A reducer on a palletizing robot's shoulder swings a push rod through this lever, from 15 degrees below level to 100 above. Datum is the reducer's output face: 50 mm pilot, nine M12 on 120 mm in three groups, a 12 mm dowel. The rod's pin, with a 28 mm pilot and six M8 on 50 mm, stands 180 mm from the axis. The rod pulls 82 mm inboard of the datum with up to 19 kN, at 35 degrees to the lever. The arm's foot turns alongside, 22 mm inboard, or 32 mm within 86 mm of the axis; it ends 82 mm from the axis on the lever's side, and 98 mm on the other, except where the arm itself, 90 mm wide, runs on from it, also 22 mm inboard, and comes as near as 33 degrees to the lever. A 42 mm stub pressed into the lever runs in the foot. An 88 mm urethane ring 145 mm from the axis stops the lever at both ends. Grease must leave the reducer here, and an 8 mm pin locks the zero. 200 a year.

The load passes well to one side of the lever and bends it sideways. Along the lever it has 19 x cos 35 = 15.6 kN. A 20 mm plate, 74 wide, would see 15.6 kN x 72 mm / 4,930 mm3 = 228 MPa from that alone; 45 mm of depth brings it to 37.

So the lever is 45 deep between hub and pin, where foot and arm leave room. The hub is 30 and the strip passing foot and arm 20, each 2 mm clear of them. Such steps suit milling from 50 mm S355 plate, and all bores come from one set-up, on the reducer's side. The pin's flange seats on the inner face, so this is milled with the lever lying on its finished reducer face, which keeps pin and hub parallel. The reliefs end in 3 mm fillets, the worst spot at an estimated 230 MPa.

The bolt pattern is clocked so that one group of three stands under the lever, where the pull is highest. One flank is hollowed to 47 mm radius for the stop ring, and a dog behind the hub meets it at the other end. A drilled way leads grease to a nipple in the rim.

The model, in CadQuery:

```python
"""Crank. It turns about Z, with the rod's pin on +X. The datum, the reducer's output face, is at z = 45, and inboard is down."""

from math import acos, asin, atan2, cos, degrees, dist, hypot, pi, radians, sin
import cadquery as cq

CLEAR = {3: 3.4, 4: 4.5, 5: 5.5, 6: 6.6, 8: 9, 10: 11, 12: 13.5}
SINK = {5: 10, 6: 11, 8: 14, 10: 18}  # counterbores for socket heads
LEAD = 0.5
SNUG = 0.02
ZERO_D = 8  # a pin through this hole and one in the cheek that carries the reducer holds the lever at zero
TAIL = 180
DROOPS = (-15, 100)
STOP_R = 145
STOP_PAST = 1
RING_D = 88
DOG_LEAN = 38
DOG_REACH = 26
DOG_TIP = 8
DOG_ROOT = (27, 10)
ZERO_AT = (4, 10)
RV_OUT_PCD = 120
RV_PILOT = 50
RV_GREASE_R, RV_GREASE_IN = 46, 10  # the grease way in a reducer's output, and how far from its face it turns outward
CRANK_DEEP, CRANK_HUB_T, CRANK_T, CRANK_R, CRANK_TIP, CRANK_HOLLOW, CRANK_FILLET = 45, 30, 20, 88, 37, (118, 47), 3
CRANK_HUB_R, CRANK_GUSSET, CRANK_DEEP_FROM, CRANK_PAD, CRANK_CLOCK = 83, (110, 38, 25), 85, (153, 191, 47), 60  # clocked so that three bolts stand under its lever
STUB_D = 42
PIN_PILOT = 28
PIN_PCD = 50
PIN_SUNK = 8.5


def polar(at, reach, angle):
    return (at[0] + reach * cos(radians(angle)), at[1] + reach * sin(radians(angle)))


def turned(at, angle):
    return polar((0, 0), hypot(*at), degrees(atan2(at[1], at[0])) + angle)


def circle_of(count, across, start=0):
    return [polar((0, 0), across / 2, start + 360 * k / count) for k in range(count)]


def groups_of_three(across):
    """A cycloidal reducer's output bolts, between its three crankshafts."""
    return [at for aside in (0, -24, 24) for at in circle_of(3, across, 60 + aside)]


O = (0, 0)
CRANK_STOP = DROOPS[0] - STOP_PAST - degrees(asin((CRANK_TIP + RING_D / 2) / STOP_R))
CRANK_DOG = CRANK_STOP - DROOPS[1] - STOP_PAST
CRANK_FLANK = degrees(acos((CRANK_R - CRANK_TIP) / TAIL))
RV_OUT_SCREWS = groups_of_three(RV_OUT_PCD)
RV_OUT_DOWEL = [polar(O, RV_OUT_PCD / 2, 120)]
CRANK_SCREWS, CRANK_DOWEL = [[turned(at, CRANK_CLOCK) for at in holes] for holes in (RV_OUT_SCREWS, RV_OUT_DOWEL)]
PIN_SCREWS = circle_of(6, PIN_PCD, 30)


def belt(*discs):
    """The outline of a belt laid anticlockwise round discs (x, y, r); r < 0 is a hollow."""
    ways = [atan2(b[1] - a[1], b[0] - a[0]) - acos((a[2] - b[2]) / dist(a[:2], b[:2])) for a, b in zip(discs, discs[1:] + discs[:1])]
    outline = cq.Workplane("XY").moveTo(*polar(discs[0], discs[0][2], degrees(ways[-1])))
    for k, (x, y, r) in enumerate(discs):
        come, go, after = ways[k - 1], ways[k], discs[(k + 1) % len(discs)]
        sweep = (go - come) % (2 * pi) if r > 0 else -((come - go) % (2 * pi))
        outline = outline.threePointArc(*[polar((x, y), r, degrees(come + f * sweep)) for f in (0.5, 1)])
        outline = outline.lineTo(*polar(after, after[2], degrees(go)))
    return outline.close()


def drill(body, places, z, d, depth, lead=0, side=1, on="XY"):
    """Holes from the face at height z: downward, or upward with side = -1."""
    spots = cq.Workplane(on).workplane(offset=z).pushPoints(places)
    body = body.cut(spots.circle(d / 2).extrude(-side * depth))
    if lead:
        cone = cq.Solid.makeCone(d / 2 + lead, d / 2, lead, dir=cq.Vector(0, 0, -side))
        body = body.cut(spots.eachpoint(lambda loc: cone.moved(loc), True))
    return body


def counterbore(body, places, z, size, through, sunk, side=1):
    body = drill(body, places, z, CLEAR[size], through, side=side)
    return drill(body, places, z, SINK[size], sunk, side=side)


def on_dog(ring_at, along, behind):
    """A point of a stop dog, from where its face first touches the ring: outward along the face, and behind it."""
    return polar(polar(polar(O, STOP_R, ring_at), RING_D / 2 + behind, ring_at - DOG_LEAN - 90), along, ring_at - DOG_LEAN)


def dog(ring_at):
    """The tip of a stop dog and the hollow at its root, as discs; its face looks anticlockwise."""
    return [(*on_dog(ring_at, DOG_REACH - DOG_TIP, DOG_TIP), DOG_TIP), (*on_dog(ring_at, -DOG_ROOT[0], -DOG_ROOT[1]), -DOG_ROOT[1])]


CRANK_ZERO = on_dog(CRANK_DOG, *ZERO_AT)


def grease_way(body, z, clock, out, rim):
    """From a reducer's face at height z, and outward at the angle out to an M6 nipple in the rim."""
    ahead, aside = polar(O, RV_GREASE_R, clock - out)
    across = cq.Plane(origin=(0, 0, 0), xDir=(*polar(O, 1, out + 90), 0), normal=(*polar(O, 1, out), 0))
    body = drill(body, [polar(O, RV_GREASE_R, clock)], z, 5, RV_GREASE_IN + 4)
    body = drill(body, [(aside, z - RV_GREASE_IN)], rim, 6, 8, on=across)
    return drill(body, [(aside, z - RV_GREASE_IN)], rim, 5, rim - ahead + 4, on=across)


def relief(depth, *islands):
    """What the mill takes from the crank's inner face, round these islands."""
    taken = cq.Workplane("XY").rect(4 * TAIL, 4 * TAIL).extrude(depth)
    for island in islands:
        taken = taken.cut(island.extrude(depth))
    return taken.faces(">Z").edges().fillet(CRANK_FILLET)


def crank_reliefs():
    """Depth and islands of the strip that passes the arm, and of the hub's face."""
    x, y, gusset = CRANK_GUSSET
    pad = lambda more: cq.Workplane("XY").moveTo(*polar(O, *CRANK_PAD[:2])).circle(CRANK_PAD[2] + more)
    boss = belt((0, 0, CRANK_HUB_R), (*polar(O, CRANK_HUB_R + 13, -62), -12), (TAIL, -CRANK_R, 5), (TAIL + 10, 0, 47), (x, y, -gusset))
    lever = belt((0, 0, -CRANK_DEEP_FROM), (*polar(O, CRANK_DEEP_FROM + 5, -38), 4), (TAIL, -CRANK_R, 5), (TAIL + 30, 10, 50), (*polar(O, CRANK_DEEP_FROM + 7, -8), 6))
    return [(CRANK_DEEP - CRANK_T, boss, pad(0)), (CRANK_DEEP - CRANK_HUB_T, lever, pad(5))]


hollow_x, hollow = CRANK_HOLLOW
p = belt((TAIL, 0, CRANK_TIP), (0, 0, CRANK_R), (*polar(O, CRANK_R + 41, 152), -40), *dog(CRANK_DOG), (0, 0, CRANK_R), (hollow_x, -CRANK_TIP - hollow, -hollow)).extrude(CRANK_DEEP)
for cut in crank_reliefs():
    p = p.cut(relief(*cut))
p = drill(p, [CRANK_ZERO], CRANK_DEEP, ZERO_D, CRANK_DEEP, LEAD)
p = drill(p, CRANK_DOWEL, CRANK_DEEP, 12 - SNUG, CRANK_HUB_T, LEAD)
p = drill(p, [O], CRANK_DEEP - CRANK_HUB_T, STUB_D, CRANK_HUB_T, LEAD, -1)
p = drill(p, [O], CRANK_DEEP, RV_PILOT, 6, LEAD)
p = drill(p, CRANK_SCREWS, CRANK_DEEP, 12, CRANK_HUB_T)
p = drill(p, [(TAIL, 0)], 0, PIN_PILOT, CRANK_DEEP, LEAD, -1)
p = counterbore(p, [(TAIL + x, y) for x, y in PIN_SCREWS], CRANK_DEEP, 8, CRANK_DEEP, PIN_SUNK)
p = grease_way(p, CRANK_DEEP, CRANK_CLOCK, CRANK_FLANK, CRANK_R)

result = p
```
